An exoskeleton's forearm is set to length by sliding a block along an aluminium bar, and this part keeps the two together. The bar is 12 mm thick. Its slot is 8 mm wide, widened to 14 mm for the first 5.5 mm from the inner face, with end centres 57.5 mm apart. The block lies on the outer face, and its two M5 screws, 17.5 mm apart, reach 9.6 mm past the block's seat, which must stay 0.1 mm off the bar. The slide needs exactly 40 mm of travel with a firm end at each side. A guard covers the inner face, so nothing may stand out there. The forearm's weight can pull with about 1 kN. Make 100 a year.

If the screws clamped the bar itself, the length could not be adjusted. The nut therefore bottoms on the block. Its tongue is 11.7 mm long, measured through the head, and passes the bar by 0.1 mm, so the screws can be fully tight while the bar keeps its running play.

The tongue is 7.94 mm wide in the 8 mm slot. The head is 13.6 mm wide and 5 mm thick, and lies 0.4 mm below the inner face. It overlaps the slot's step by 2.8 mm on each side. If half its length takes the 1 kN, that is 1,000 / (2 × 2.8 × 15) = 12 MPa.

The tongue's round ends have centres 17.5 mm apart, which leaves 57.5 − 17.5 = 40 mm of travel and makes them the end stops. I mill it from brass, which slides on aluminium without galling and takes the two M5 threads well.

The model, in CadQuery:

```python
"""Slot nut. Keeps the bar on its block; its ends stop the slide.

Drawn in its place on the arm: x runs along the bar, whose inner face lies at y = -55 and outer face at y = -67.
"""

import math
import cadquery as cq

J4_FACE = -65
RECESS = 2  # the bar's outer face lies this far beyond J4_FACE


def on_y(y):
    """Sketch (x, z); extrudes toward -y."""
    return cq.Workplane("XZ", origin=(0, y, 0))


def slot(plane, a, b, width):
    angle = math.degrees(math.atan2(b[1] - a[1], b[0] - a[0]))
    return plane.center((a[0] + b[0]) / 2, (a[1] + b[1]) / 2).slot2D(math.dist(a, b) + width, width, angle)


BAR_Y = (J4_FACE - RECESS, -55)
BAR_PLAY = 0.1
NUT_AT, NUT_TONGUE, NUT_HEAD, NUT_STEP = [(80.5, 22), (98, 22)], 8, 14, 5.5
NUT_SCREW_D = 5

head = slot(on_y(BAR_Y[1] - 0.4), *NUT_AT, NUT_HEAD - 0.4).extrude(NUT_STEP - 0.4 - BAR_PLAY)
tongue = slot(on_y(BAR_Y[1] - 0.4), *NUT_AT, NUT_TONGUE - 0.06).extrude(BAR_Y[1] - BAR_Y[0] - 0.4 + BAR_PLAY)

nut = (
    head.union(tongue)
    .copyWorkplane(on_y(BAR_Y[0] - BAR_PLAY))
    .pushPoints(NUT_AT)
    .hole(NUT_SCREW_D)
)

result = nut
```
